This cover closes the output end of a 42 mm square stepper motor and bolts it to a machine. All depths run back from the mounting face. The wound stack starts at 8.5 mm; its corners, ground to 51 mm diameter, must centre the cover. A 16 × 5 mm ball bearing lies from 2.5 to 7.5 mm on a 5 mm shaft; its outer ring stops forward, and its 8.5 mm inner ring stays free. Coil ends fill an octagon 38.2 mm across flats, outside a 26 mm circle, up to 6.05 mm from the stack.

The machine offers a 22 mm bore for a pilot (+0/-0.033), 2 mm high, and M3 screws on a 31 mm square, reaching 4.5 mm in. Four M3 tie screws come from behind on the same axes and end at 5 mm. The bearing brings up to 75 N across and 35 N forward, and 12 W of heat passes through. We need 100,000 a year.

The cover has to centre a bearing on the stack and also pass heat to the machine, so I die cast it in A380 and turn the faces that locate something. Those get 0.2 to 0.5 mm of stock a side.

Four corner lugs, 2 mm long and 1.5 mm thick, reach over the stack's 51 mm corners. Their register, the stack face and the 16.01 mm bearing seat are turned in one chucking, so they share an axis. The seat ends at a shoulder with a 13 mm opening, which stops the outer ring and clears the inner one.

Round the bearing boss, an octagonal trough 39.2 mm across flats and 6.5 mm deep takes the coil ends. It leaves 2 mm of metal to the mounting face, and 1.6 mm under the shallow recess round the pilot. The pilot is turned to 21.98 mm. Each M3 hole is tapped right through, because machine screws and tie screws enter it from opposite ends.

The model, in CadQuery:

```python
"""Front cap."""

from math import cos, pi, radians, tan
import cadquery as cq

frame = 42
length = 60
cap = 8.5
cap_corner_d = 54
cap_corner_r = 3
stack_corner_d = 51
lug = 2  # the cap's corners reach over the stack and centre on it
register_d = stack_corner_d  # JS7, a transition fit on corners ground to js6
lead_in = 0.3
hole_pitch = 31
screw_d = 3
pilot_d = 21.98  # 22 +0/-0.033
pilot_h = 2
recess_d = 33
recess = 0.4
shelf_d = 24  # turned ring at the pilot's root
relief = 0.2  # by which that ring lies below the flange
opening_d = 7.2
stock = 0.4  # on faces that are turned
draft_out = 1
draft_in = 3
cast_r = 0.8
nose_r = 0.2  # in turned corners
undercut_angle = 25  # at the foot of the lugs
trough_af = 39.2  # octagonal room for the coil ends
trough_r = 2
trough = 6.5
boss_d = 21
boss_below = 1  # its top, from the stack's face
seat_d = 16.01  # H7 seat for a 625 bearing
shoulder_d, shoulder_step = 13, 1.5  # clears the front bearing's inner ring
edge_r = 0.5  # round the lugs' tips
clearance_d = 3.4  # M3
sheet = 0.5  # strip ordered to +-0.005, so the stack is 43 +-0.45
poles = 8
pole_angle = 360 / poles
core_sheets = 19
core = core_sheets * sheet
magnet_t = 2
spacer_t = 1.5
rotor_length = 4 * core + 2 * magnet_t
bearing_w = 5
rotor_at = (length - rotor_length) / 2
front_bearing_at = rotor_at - spacer_t - bearing_w
front_seat = cap - front_bearing_at
screw_places = [(sx * hole_pitch / 2, sy * hole_pitch / 2) for sx, sy in ((1, 1), (-1, 1), (-1, -1), (1, -1))]


def lean(height, draft):
    return height * tan(radians(draft))


def square_outline(corner_d, corner_r):
    """The frame's square with its corners cut back to a circle."""
    return cq.Sketch().rect(frame, frame).circle(corner_d / 2, mode="i").vertices().fillet(corner_r)


def octagon(across_flats, corner_r):
    corner = across_flats / 2 / cos(pi / poles)
    return cq.Sketch().regularPolygon(corner, poles, pole_angle / 2).vertices().fillet(corner_r)


def drafted_down(outline, depth, draft):
    """A symmetric outline extruded down from z = stock, narrowing as it goes."""
    return (
        cq.Workplane("XY")
        .placeSketch(outline)
        .extrude(depth, taper=draft)
        .rotate((0, 0, 0), (1, 0, 0), 180)
        .translate((0, 0, stock))
    )


def ring(points, fillets=()):
    """A section (radius, z) revolved about Z; fillets are (index of the point, radius)."""
    section = cq.Sketch().polygon([*points, points[0]])
    for k, r in fillets:
        corner = cq.selectors.NearestToPointSelector((*points[k], 0))
        section = section.reset().vertices(corner).fillet(r)
    return cq.Workplane("XZ").placeSketch(section.reset()).revolve(360, (0, 0, 0), (0, 1, 0))


def cap_envelope(depth):
    """A cap's outside, drafted both ways from the die's parting; z = 0 is the face on the stack."""
    outline = square_outline(cap_corner_d, cap_corner_r)
    lugs = cq.Workplane("XY", origin=(0, 0, stock)).placeSketch(outline).extrude(lug - stock, taper=draft_out)
    return drafted_down(outline, depth + stock, draft_out).union(lugs).faces(">Z").edges().fillet(edge_r)


def cap_shell(depth, seat):
    """The casting's outside with its lugs, trough and cored bearing boss."""
    lug_in, boss_top = register_d / 2 - stock, stock - boss_below
    boss_foot = boss_d / 2 + lean(trough + boss_top, draft_in)
    cored = seat_d / 2 - stock / 2
    floor = stock - seat
    room = (
        drafted_down(octagon(trough_af, trough_r), trough + stock, draft_in)
        .cut(ring([(0, -trough), (boss_foot, -trough), (boss_d / 2, boss_top), (0, boss_top)]))
        .faces("<Z").edges().fillet(cast_r)
    )
    return (
        cap_envelope(depth)
        .cut(ring([(0, stock), (lug_in, stock), (lug_in + lean(lug, draft_in), stock + lug), (0, stock + lug)]))
        .cut(room)
        .cut(ring([(0, floor), (cored - lean(boss_top - floor, draft_in), floor), (cored, boss_top), (0, boss_top)], [(1, cast_r)]))
    )


def stack_side_cuts(seat):
    """Register, stack face, boss face and bearing seat, all turned in one chucking."""
    register, bore = register_d / 2, seat_d / 2
    return ring([(0, -seat), (bore, -seat), (bore, -boss_below - lead_in), (bore + lead_in, -boss_below), (boss_d / 2 + 1, -boss_below), (boss_d / 2 + 1, 0),
                 (register + nose_r, 0), (register + nose_r, 2 * nose_r), (register, 2 * nose_r + nose_r / tan(radians(undercut_angle))),
                 (register, lug - lead_in), (register + lead_in, lug), (0, lug)], [(1, nose_r), (6, nose_r)])


def front_casting():
    face, floor, top = -cap - stock, -cap + recess, -cap - pilot_h
    pilot, step = pilot_d / 2 + stock / 2, -front_seat - shoulder_step
    return (
        cap_shell(cap + stock, front_seat)
        .cut(ring([(0, face), (recess_d / 2 + lean(stock, draft_in), face), (recess_d / 2 - lean(recess, draft_in), floor), (0, floor)]))
        .union(ring([(0, top), (pilot, top), (pilot + lean(pilot_h, draft_in), -cap), (shelf_d / 2, -cap), (shelf_d / 2 + recess, floor), (0, floor)]))
        .cut(ring([(0, top), (opening_d / 2, top), (opening_d / 2 + lean(step - top, draft_in), step), (shoulder_d / 2 - lean(shoulder_step, draft_in), step),
                   (shoulder_d / 2 + lean(stock, draft_in), stock - front_seat), (0, stock - front_seat)], [(3, cast_r)]))
    )


pilot, top, groove = pilot_d / 2, -cap - pilot_h, -cap + relief
part = front_casting().cut(stack_side_cuts(front_seat))
# flange face and pilot, with a shallow relief at the pilot's root
part = part.cut(ring([(pilot - lead_in, top), (frame, top), (frame, -cap), (recess_d / 2 - 1, -cap), (recess_d / 2 - 1, groove), (pilot, groove), (pilot, top + lead_in)],
                     [(5, nose_r)]))
for side in (cq.Plane.XY(), cq.Plane((0, 0, -cap), (1, 0, 0), (0, 0, -1))):
    part = part.copyWorkplane(cq.Workplane(side)).pushPoints(screw_places).cskHole(screw_d, clearance_d, 90, cap)

result = part
```
